Shows the pressure on a small gauge's dial. Heights are from the dial's face.

- Shaft: knurled end, 1.5 mm in diameter, from 0.7 to 2.4 mm. The part is pushed on by hand at the zero mark, as the last step before the lens, and must not slip.
- Scale: the main ticks lie between 10.2 and 12.2 mm from the centre, 0.7 mm apart.
- Lens overhead: inner face at 3.9 mm over the centre, falling to 2.1 mm at 11.4 mm out to the sides.
- Turning torque available: about 0.01 N mm, in any mounting position, so weight off the axis disturbs the reading.
- It should stand out against white.
- 100,000 a year.

With so little torque, the pointer has to be light. I mould it in polyamide, coloured blue right through, so it needs no paint.

The blade is 0.8 mm thick and tapers to 0.7 mm at the tip, about the spacing of the ticks. It ends 11.4 mm out, among the main ticks without hiding them. Its top is 1.5 mm above the dial, which clears the lens's low sides by 0.6 mm. A tail 4.8 mm long widens to 3 mm and balances about half of the blade's overhang. What is left is some 0.0002 N mm, a few hundredths of the torque.

The hub is 3.4 mm across and 1.7 high, the full length of the knurl. Its 1.46 mm bore is 0.04 mm tight: the knurl bites into the plastic, yet a thumb can press it home. The mould parts under the blade and is gated at the tail, away from the tip that people look at.

CAD program (OpenSCAD, mm):

```openscad
// Pointer. Pressed onto the shaft's knurl last, at zero.
// z counts from the back of the gauge's case; the dial's face is at z = 9.61.

$fn = 96;

POINTER_Z = 10.3;
POINTER_TOP = 12;
POINTER_L = 11.4;
POINTER_TAIL = 4.8;
KNURL_D = 1.5;

eps = 0.01;

// A closed outline from its right half.
function symmetric(points) = concat(
    points,
    [for (i = [len(points) - 1 : -1 : 0]) [-points[i].x, points[i].y]]
);

module hub() {
    cylinder(d = 3.4, h = POINTER_TOP - POINTER_Z);
}

module pointer() {
    translate([0, 0, POINTER_Z])
        difference() {
            union() {
                linear_extrude(height = 0.8)
                    polygon(symmetric([
                        [1.5, -POINTER_TAIL],
                        [0.55, -1],
                        [0.5, 0],
                        [0.35, POINTER_L]
                    ]));
                hub();
            }
            translate([0, 0, -eps])
                cylinder(d = KNURL_D - 0.04, h = POINTER_TOP - POINTER_Z + 2 * eps);
        }
}

pointer();
```
